- Job: turns under two rollers in a small feed mill and forms ground feed into firm 4 mm pellets, cut off by a knife below.
- Datum: shaft axis. Shaft 26 mm g6; 6 x 6 mm parallel key, its top 15.5 mm from the axis.
- Seat: shaft shoulder below and washer above, each 30 mm across; the nut clamps 15 to 25 mm.
- Chamber wall at radius 61 mm; no rubbing.
- Rollers sweep radius 19 to 55 mm, 0.1 to 0.3 mm above the working face.
- Extractor: two M8 screws, 19.5 mm either side of the axis, at any angle to the key.
- Loads: 5 kN down at radius 37 mm on two opposite sides; 72 N m through the key.
- Abrasive, moist feed at 60 to 90 °C; nothing may flake into it.
- Life 250 hours or more, at low cost.
- 3,000 a year; no forming tools for this part alone.

Abrasive feed wears the hole walls as well as the face, so I use 20MnCr5, drilled soft and then carburised, which hardens every bore and keeps the webs tough. A sawn bar slice, turned to 120 mm across and then ground to 20 mm thick, needs no forming tools and clears the chamber by 1 mm a side.

The 148 holes of 4 mm stand on a triangular grid of 7.4 mm pitch, giving even 3.4 mm webs, with every mouth inside the roller track. Cones of 60°, 5.8 mm at the mouth, gather the meal. They are cut on both faces, so a worn plate can be turned over, and still leave 16.9 mm of plain bore, 4.2 diameters, for a firm pellet.

The bore is 26 H7. The broached keyway is 6.06 mm wide with its floor at 15.8 mm, 0.3 mm above the key. The M8 holes sit square to it, because on its line one would break through that floor. Their threads are masked from the case. Faces and bore are ground after hardening, and nothing is plated.

The model, in CadQuery:

```python
"""Die plate."""

import cadquery as cq
from math import radians, sin, tan

DIE_D = 120
THICKNESS = 20  # nominal size
EDGE_CHAMFER = 0.5  # on rim and bore
BORE_D = 26  # ISO 286 H7, slides on a g6 shaft
KEY_W = 6  # DIN 6885 key, 6 x 6, sunk 3.5 in the shaft
KEYWAY_W = KEY_W + 0.06  # within D10, so that the key still slides in after the quench
KEY_DEPTH = 2.8  # DIN 6885 hub depth for that key
KEY_ROOT_R = 0.25  # DIN 6885
KEY_FLOOR = BORE_D / 2 + KEY_DEPTH
PULLER_SPAN = 39
PULLER_D = 8  # ISO 261 M8 for the extractor screws
PULLER_MOUTH_D = 8.4
HOLE_D = 4  # run in with oily meal before first use; straight through, with no relief
MOUTH_D = 5.8
CONE_ANGLE = 60  # included
HOLE_PITCH = 7.4  # triangular grid
ROW_PITCH = HOLE_PITCH * sin(radians(60))
HALF_ROWS = [(4, 3), (3.5, 4), (3, 4), (1.5, 6), (0, 7), (0.5, 6), (0, 5), (0.5, 3), (0, 2)]
PULLER_HOLES = [(side * PULLER_SPAN / 2, 0) for side in (-1, 1)]
PRESS_HOLES = sorted({
    (x_side * (first + step) * HOLE_PITCH, y_side * row * ROW_PITCH)
    for row, (first, count) in enumerate(HALF_ROWS)
    for step in range(count)
    for x_side in (1, -1)
    for y_side in (1, -1)
})


def coned_holes(points, hole_d, mouth_d):
    # coned alike, so that a worn die can be turned over
    cone_depth = (mouth_d - hole_d) / 2 / tan(radians(CONE_ANGLE / 2))
    hole = (
        cq.Workplane("XZ")
        .polyline([
            (0, 0),
            (mouth_d / 2, 0),
            (hole_d / 2, cone_depth),
            (hole_d / 2, THICKNESS - cone_depth),
            (mouth_d / 2, THICKNESS),
            (0, THICKNESS),
        ])
        .close()
        .revolve(360, (0, 0), (0, 1))
        .val()
    )
    return cq.Workplane("XY").pushPoints(points).eachpoint(lambda loc: hole.moved(loc))


die = (
    cq.Workplane("XY")
    .circle(DIE_D / 2)
    .circle(BORE_D / 2)
    .extrude(THICKNESS)
    .edges("%CIRCLE")
    .chamfer(EDGE_CHAMFER)
)

# Keyway
keyway = (
    cq.Workplane("XY")
    .center(0, -KEY_FLOOR / 2)
    .rect(KEYWAY_W, KEY_FLOOR)
    .extrude(THICKNESS)
    .edges("|Z")
    .fillet(KEY_ROOT_R)
)
die = die.cut(keyway)

# Press holes with their cones, and puller holes
die = die.cut(coned_holes(PRESS_HOLES, HOLE_D, MOUTH_D))
die = die.cut(coned_holes(PULLER_HOLES, PULLER_D, PULLER_MOUTH_D))

result = die
```
